This is the last fixed member of a robot's forearm. It carries a swinging head and the two motors that drive it. Measure from the head's swing axis.

- Rear joint at 510 mm: twelve M8 screws on a 222 mm circle and two 8 mm pins.
- The head needs a 200 mm gap and swings ±126° onto end buffers. Its nose is 210 mm across, from 135 to 197 mm ahead of the axis.
- Two 70 mm trunnions with 122 mm flanges enter the fork from outside, each on sixteen M8 screws on a 100 mm circle. On the near side these screws go on into the output of the swing drive's reducer, which bears on the fork's inner face and carries the head there. On the far side the head turns on the trunnion.
- The load is 210 kg, 445 mm ahead of the axis. The swing drive's peak is 2.4 kN m.
- Two servo motors, 100 mm square and 205 long, lie parallel to the axis, 392 mm behind it, one 80 mm above and one 80 below the middle. They face opposite sides and drive belts outside. Belt tension must be adjustable.
- A cable bundle comes in along the forearm's axis and twists there. It needs a clamp that a hand can reach, and must be kept from dust and oil.
- Every kilogram loads the elbow. 200 a year.

Mass at the end of the arm and closed rooms inside decide for a sand casting in A356, aged to T6. At 200 a year a core package is reasonable.

Two cheeks, 22 mm thick and 19.5 where the head's nose sweeps past, form the fork and run back as mounts for motors and belts. The motors are longer than the gap between the cheeks, so each lies in a bay that is open at the side opposite its mount. These bays cut the body away, and the cheeks must carry the load past them. Cast haunches lead it into the body's front end and down to the rear flange.

Two 8 mm bulkheads and a 32 mm tunnel between the motors shut the cable room off. A hand hole underneath reaches the clamp.

Slots let each motor slide 4 mm, and a cast lug takes a jack screw that tensions its belt. Except for its tapped trunnion holes and the mastering hole in its top edge, the far cheek is the near one turned half round the forearm's axis, so one set of dimensions and tools serves both. The faces are milled from four sides.

The part in CadQuery (millimetres):

```python
"""Wrist housing. The origin lies on the head's swing axis, A5; x points back to the forearm, y to the far side and z up."""

import math
import cadquery as cq

UP, DOWN, FAR, RIGHT = (0, 0, 1), (0, 0, -1), (0, 1, 0), (1, 0, 0)
SIDES = (-1, 1)
CENTRE = [(0, 0)]
STOCK = 3  # machining stock on castings
LEAD_IN = 0.8
PITCH = {5: 0.8, 6: 1, 8: 1.25}
CLEAR = {8: 9}
GAUGE = 6  # the mastering gauge's pins enter a reamed hole on each side of a joint when that stands as drawn
A5_STOP = 126
MOTOR_SPIGOT, MOTOR_PCD = 95, 115
A5_OUT_SCREWS = (100, 18, 8)
CLAMP_W = 62
CLAMP_H = 42
CLAMP_T = 26
CLAMP_SCREWS = 46
BUFFER_T, BUFFER_SCREWS, BUFFER_THREAD = 14, [(-22, 0), (22, 0)], 5  # a polyurethane block on sunk screws
WRIST_JOINT_X = 510
TUBE_FLANGE = 240
TUBE_SCREWS = (222, 12, 8)
TUBE_PINS = [(0, -111), (0, 111)]
WRIST_BODY = [(140, -108, 108, -14, 14, 4), (175, -110, 110, -56, 56, 4), (235, -112, 112, -88, 88, 3.5), (330, -114, 114, -100, 100, 3.2), (450, -114, 114, -106, 106, 3), (495, -112, 112, -110, 110, 2.1)]
WRIST_ROOM = [(186, -88, 88, -24, 24, 4), (216, -90, 90, -61, 61, 4), (255, -92, 92, -81, 81, 3.5), (330, -93, 93, -90, 90, 3.2), (450, -93, 93, -95, 95, 2.8), (520, -93, 93, -93, 93, 2)]
FORK_IN, FORK_OUT, FORK_R, CHEEK_END = 100, 122, 72, 140
NOSE_HAUNCH = [(120, -118, -104, -44, -10, 3), (150, -119, -93, -46, 0, 3), (180, -119, -72, -58, 10, 3), (235, -104, -60, -70, 10, 3)]
FLANGE_HAUNCH = [(430, -119, -40, 10, 145, 3), (470, -119, -36, 10, 120, 2.6), (505, -98, -36, 16, 80, 2)]
BELT_SPAN = 400
MOTOR_RISE = 80
BELT_SLANT = math.degrees(math.asin(MOTOR_RISE / BELT_SPAN))
MOTOR_X = BELT_SPAN * math.cos(math.radians(BELT_SLANT))
HUB_HOLE = 46
BAY_X = (296, 454)
WRIST_WEB = 8
WRIST_TUNNEL = 32
TUNNEL_WALL = 7
BULKHEADS_X = (BAY_X[0] - WRIST_WEB, BAY_X[1] + WRIST_WEB)
WRIST_GROMMET, WRIST_GROMMET_HOLE = (-52, 48), 28
WRIST_CLAMP_X, WRIST_HAND_HOLE, WRIST_LID_RIM, WRIST_LID_Z, WRIST_LID_SCREWS = 257, (50, 80), 13, -96, (36, 93)
JACK_LUG_X = (314, 329)
JACK_AT = (-88, 92)
MOTOR_SLIDE, MOTOR_SEAT_Y, MOTOR_WASHER = 4, 109, 21
BELT_COVER_SCREWS = [(100, 0), (200, 0), (300, 0)]
NOSE_R = 105
NOSE_X = -181
TRUNNION_D = 70
TRUNNION_FLANGE = 122
TRUNNION_FLANGE_T = 12
SHELF_T = 13


def section(x, y0, y1, z0, z1, n, mid):
    """The outline across X at x: y0 to y1 wide at height mid, z0 to z1 high. n: 2 an ellipse, 3 full, 6 nearly square."""
    y, half, edges = (y0 + y1) / 2, (y1 - y0) / 2, []
    for high in (z1 - mid, z0 - mid):
        turns = [k * math.pi / 400 for k in range(401)]
        rise = [abs(math.sin(t)) ** (2 / n) if 0 < k < 400 else 0 for k, t in enumerate(turns)]
        fine = [cq.Vector(x, y + half * math.copysign(abs(math.cos(t)) ** (2 / n), math.cos(t)), mid + high * r) for t, r in zip(turns, rise)]
        run = [0]
        for a, b in zip(fine, fine[1:]):
            run.append(run[-1] + (b - a).Length)
        points = [fine[0]]
        for k in range(1, 12):
            s = run[-1] * k / 12
            i = sum(r <= s for r in run) - 1
            points.append(fine[i] + (fine[i + 1] - fine[i]) * ((s - run[i]) / (run[i + 1] - run[i])))
        points.append(fine[-1])
        ways = [cq.Vector(0, 0, way * high).normalized() * (run[-1] / 12) for way in (1, -1)]
        edges.append(cq.Edge.makeSpline(points, ways, parameters=list(range(13)), scale=False))
    return cq.Wire.assembleEdges(edges)


def even(rows):
    """Rows at even steps, on curves that pass through the given ones and never overshoot them: a loft through uneven sections bulges."""
    steps = [math.hypot(b[0] - a[0], max(abs(v - u) for u, v in zip(a[1:5], b[1:5]))) for a, b in zip(rows, rows[1:])]
    rates = [[(v - u) / h for u, v in zip(a, b)] for a, b, h in zip(rows, rows[1:], steps)]
    slopes = [rates[0], *([2 * p * q / (p + q) if p * q > 0 else 0 for p, q in zip(a, b)] for a, b in zip(rates, rates[1:])), rates[-1]]
    out, count = [], min(max(round(sum(steps) / 15), 20), 40)
    for i in range(count):
        s, k = i * sum(steps) / (count - 1), 0
        while k < len(steps) - 1 and s > steps[k]:
            s, k = s - steps[k], k + 1
        t, h = s / steps[k], steps[k]
        out.append([(1 + 2 * t) * (1 - t) ** 2 * a + t * (1 - t) ** 2 * h * p + t * t * (3 - 2 * t) * b + t * t * (t - 1) * h * q for a, b, p, q in zip(rows[k], rows[k + 1], slopes[k], slopes[k + 1])])
    return out


def body(rows):
    """A smooth solid along X through rows (x, y0, y1, z0, z1, n)."""
    rows = even([(*r, (r[3] + r[4]) / 2) for r in rows])
    return cq.Workplane(obj=cq.Solid.makeLoft([section(*r) for r in rows]))


def facing(way, x=0, y=0, z=0):
    """A work plane at a point, looking the given way."""
    return cq.Plane((x, y, z), (0, way[0], 0) if way[0] else RIGHT, way)


def polar(radius, degrees):
    return radius * math.cos(math.radians(degrees)), radius * math.sin(math.radians(degrees))


def ring(diameter, count):
    """The points of a bolt circle."""
    return [polar(diameter / 2, (k + 0.5) * 360 / count) for k in range(count)]


def grid(dx, dy):
    return [(x * dx / 2, y * dy / 2) for x in SIDES for y in SIDES]


def block(x0, x1, y0, y1, z0, z1):
    """A box between its faces."""
    return cq.Workplane("XY").box(x1 - x0, y1 - y0, z1 - z0, centered=False).translate((x0, y0, z0))


def rod_x(d, x0, x1, points=CENTRE):
    return cq.Workplane("YZ", origin=(x0, 0, 0)).pushPoints(points).circle(d / 2).extrude(x1 - x0)


def turned(profile, plane, points=CENTRE):
    """A profile of (diameter, z) revolved about the plane's normal at each point."""
    outline = [(d / 2, z) for d, z in profile]
    tool = cq.Workplane("XZ").polyline(outline).close().revolve(360, (0, 0, 0), (0, 1, 0)).val()
    return cq.Workplane(plane).pushPoints(points).eachpoint(lambda spot: tool.moved(spot), True)


def tapped(plane, points, d, depth):
    """Blind threads, with the drill's end below them."""
    core, deep = d - PITCH[d], depth + 3 * PITCH[d]
    return turned([(0, 0), (d, 0), (d, -depth), (core, -depth), (core, -deep), (0, -deep - 0.3 * core)], plane, points)


def reamed(plane, points, d, depth):
    core, deep = d - 0.25, depth + 0.6
    return turned([(0, 0), (d, 0), (d, -deep), (core, -deep), (0, -deep - 0.3 * core)], plane, points)


def turned_over(part):
    return part.rotate((0, 0, 0), (1, 0, 0), 180)


def cheek(side, y=FORK_OUT):
    """The outside of a cheek, on the A5 axis, with x along its belt."""
    along, rise = polar(1, BELT_SLANT)
    return cq.Plane((0, side * y, 0), (along, 0, -side * rise), (0, side, 0))


def belt_outline(radius, end):
    """Round at the swing axis, square with round corners at the motor."""
    return (
        cq.Sketch()
        .segment((0, -radius), (BELT_SPAN + end / 2, -end / 2))
        .segment((BELT_SPAN + end / 2, end / 2))
        .segment((0, radius))
        .arc((0, radius), (-radius, 0), (0, -radius))
        .assemble()
        .vertices(">X")
        .fillet(end / 2 - 32)
    )


TRUNNION_JACKS = ring(*A5_OUT_SCREWS[:2])[::9]  # at two places of the ring the trunnion's flange has threads for jacking it out, and the cheek stays undrilled
TRUNNION_SCREWS = [point for point in ring(*A5_OUT_SCREWS[:2]) if point not in TRUNNION_JACKS]
A5_STOPS = [
    cq.Plane(
        cq.Location((0, 0, 0), (0, 1, 0), -end * A5_STOP)
        * cq.Location(cq.Plane((NOSE_X + 30, 0, -end * (NOSE_R + BUFFER_T)), FAR, (0, 0, end)))
    )
    for end in SIDES
]
JACKS = [tuple(-side * v for v in JACK_AT) for side in SIDES]
BAY_GROMMETS = [tuple(-side * v for v in WRIST_GROMMET) for side in SIDES]
WRIST_LID = facing(DOWN, WRIST_CLAMP_X, 0, WRIST_LID_Z)
WRIST_LID_SIZE = [side + 2 * WRIST_LID_RIM for side in WRIST_HAND_HOLE]

jack_y, jack_z = JACK_AT
jack_lug = block(*JACK_LUG_X, jack_y - 14, jack_y + 9, jack_z - 16, jack_z + 9).edges("|X").fillet(4)
lid_pad = cq.Workplane(WRIST_LID).workplane(offset=-22).rect(*WRIST_LID_SIZE).extrude(22 + STOCK).edges("|Z").fillet(12)
nose_haunch = body(NOSE_HAUNCH)
flange_haunch = body(FLANGE_HAUNCH)

# the outside of the casting
housing = body(WRIST_BODY).union(rod_x(TUBE_FLANGE, WRIST_JOINT_X - 26, WRIST_JOINT_X))
for side in SIDES:
    housing = housing.union(
        cq.Workplane(cheek(side, FORK_IN - STOCK))
        .placeSketch(belt_outline(FORK_R, CHEEK_END))
        .extrude(FORK_OUT - FORK_IN + STOCK)
    )
for part in (nose_haunch, flange_haunch, jack_lug):
    housing = housing.union(part).union(turned_over(part))
housing = housing.union(lid_pad)

# the room inside, less its walls
room = body(WRIST_ROOM)
for x in (BULKHEADS_X[0], BAY_X[1]):
    room = room.cut(block(x, x + WRIST_WEB, -120, 120, -120, 120))
shelf = block(WRIST_CLAMP_X - CLAMP_T / 2, BAY_X[0] - 2, -CLAMP_W / 2, CLAMP_W / 2, CLAMP_H / 2, CLAMP_H / 2 + SHELF_T).edges("|Z").fillet(5)
room = (
    room.cut(block(*BAY_X, -120, 120, -WRIST_WEB, WRIST_WEB))  # web between the motors
    .cut(rod_x(WRIST_TUNNEL + 2 * TUNNEL_WALL, *BAY_X))
    .cut(shelf)
    .cut(lid_pad)
    .union(cq.Workplane(WRIST_LID).workplane(offset=-40).rect(*WRIST_HAND_HOLE).extrude(130).edges("|Z").fillet(10))  # reaches the clamp and the grommets
    .union(rod_x(WRIST_TUNNEL - 2 * STOCK, *BULKHEADS_X))  # the harness twists in it, on the forearm's axis
    .union(rod_x(WRIST_GROMMET_HOLE, BULKHEADS_X[0], BAY_X[0], BAY_GROMMETS))
)

bay = (
    block(*BAY_X, STOCK - FORK_IN, 160, MOTOR_RISE - 58, 200)
    .edges("|Y")
    .fillet(24)
    .union(cq.Workplane("XZ", origin=(MOTOR_X, 0, MOTOR_RISE)).circle(HUB_HOLE / 2).extrude(160))
    .cut(jack_lug)
)

low, high = (A5_STOPS[0].toWorldCoords((0, along)) for along in (46, -90))
sweep = (
    block(80, high.x + 1, -FORK_IN - 2.5, FORK_IN + 2.5, -140, 140)
    .cut(
        cq.Workplane("XZ")
        .polyline([(low.x, -low.z), (high.x, -high.z), (high.x + 20, 0), (high.x, high.z), (low.x, low.z)])
        .close()
        .extrude(200, both=True)
    )
    .cut(nose_haunch)
    .cut(turned_over(nose_haunch))
)

housing = housing.cut(room).cut(bay).cut(turned_over(bay)).cut(sweep)

# holding holes; they also drain the upper bay
housing = housing.cut(cq.Workplane(facing(UP, MOTOR_X, 0, -WRIST_WEB)).pushPoints(grid(80, 130)).circle(4.5).extrude(2 * WRIST_WEB))

# lid face and screws
housing = housing.cut(cq.Workplane(WRIST_LID).center(-30, 0).rect(164, 134).extrude(STOCK).edges("|Z").fillet(32))
housing = housing.cut(tapped(WRIST_LID, grid(*WRIST_LID_SCREWS), 5, 12))

# clamp screws, tunnel and jack screws
housing = housing.cut(
    cq.Workplane(facing(UP, WRIST_CLAMP_X, 0, CLAMP_H / 2))
    .pushPoints([(0, -CLAMP_SCREWS / 2), (0, CLAMP_SCREWS / 2)])
    .circle(3)
    .extrude(SHELF_T)
)
housing = housing.cut(rod_x(WRIST_TUNNEL, *BULKHEADS_X))
housing = housing.cut(rod_x(6, *JACK_LUG_X, JACKS))

# fork gap
housing = housing.cut(
    cq.Workplane(facing(UP, z=-FORK_R - 24)).rect(234, 2 * FORK_IN).extrude(2 * FORK_R + 50).edges("|Z").fillet(32)
)

# joint screws and pins
joint = facing(RIGHT, WRIST_JOINT_X)
housing = housing.cut(tapped(joint, ring(*TUBE_SCREWS[:2]), TUBE_SCREWS[2], 19))
housing = housing.cut(reamed(joint, TUBE_PINS, 8, 12))

# A5 output screws on the near side, trunnion screws on the far side
for side, d in ((-1, CLEAR[8]), (1, 8)):
    housing = housing.cut(
        cq.Workplane(cheek(side, FORK_OUT - TRUNNION_FLANGE_T))
        .pushPoints(TRUNNION_SCREWS)
        .circle(d / 2)
        .extrude(-(FORK_OUT - TRUNNION_FLANGE_T - FORK_IN))
    )

# buffer screws
for plane in A5_STOPS:
    housing = housing.cut(tapped(plane, BUFFER_SCREWS, BUFFER_THREAD, BUFFER_THREAD + 7))

# mastering hole
housing = housing.cut(reamed(facing(UP, 0, (FORK_IN + FORK_OUT) / 2, FORK_R), CENTRE, GAUGE, 6))

for side in SIDES:
    outward, inward = (0, side, 0), (0, -side, 0)
    recess = cheek(side, FORK_OUT - TRUNNION_FLANGE_T)

    # trunnion recess and bore
    housing = housing.cut(cq.Workplane(recess).circle((TRUNNION_FLANGE + 1) / 2).extrude(TRUNNION_FLANGE_T))
    housing = housing.cut(
        turned([(0, -11), (TRUNNION_D, -11), (TRUNNION_D, -LEAD_IN), (TRUNNION_D + 2 * LEAD_IN, 0), (0, 0)], recess)
    )

    # motor face
    housing = housing.cut(
        cq.Workplane(facing(inward, MOTOR_X, side * FORK_IN, -side * (MOTOR_RISE + 50)))
        .rect(121, 213)
        .extrude(STOCK)
        .edges("|Y")
        .fillet(32)
    )

    # spigot slot; the motor slides to tighten its belt
    spigot = MOTOR_SPIGOT + 0.5
    housing = housing.cut(
        cq.Workplane(facing(inward, MOTOR_X, side * (FORK_IN + 3.5), -side * MOTOR_RISE))
        .slot2D(MOTOR_SLIDE + spigot, spigot)
        .extrude(3.5)
    )

    # washer slots and screw slots
    for d, y0, y1 in ((MOTOR_WASHER + 1, MOTOR_SEAT_Y, FORK_OUT), (8.5, FORK_IN - 1, MOTOR_SEAT_Y)):
        housing = housing.cut(
            cq.Workplane(facing(outward, MOTOR_X, side * y0, -side * MOTOR_RISE))
            .pushPoints(ring(MOTOR_PCD, 4))
            .slot2D(MOTOR_SLIDE + d, d)
            .extrude(y1 - y0)
        )

    # cover screws
    housing = housing.cut(tapped(cheek(side), BELT_COVER_SCREWS, 6, 13))

result = housing
```
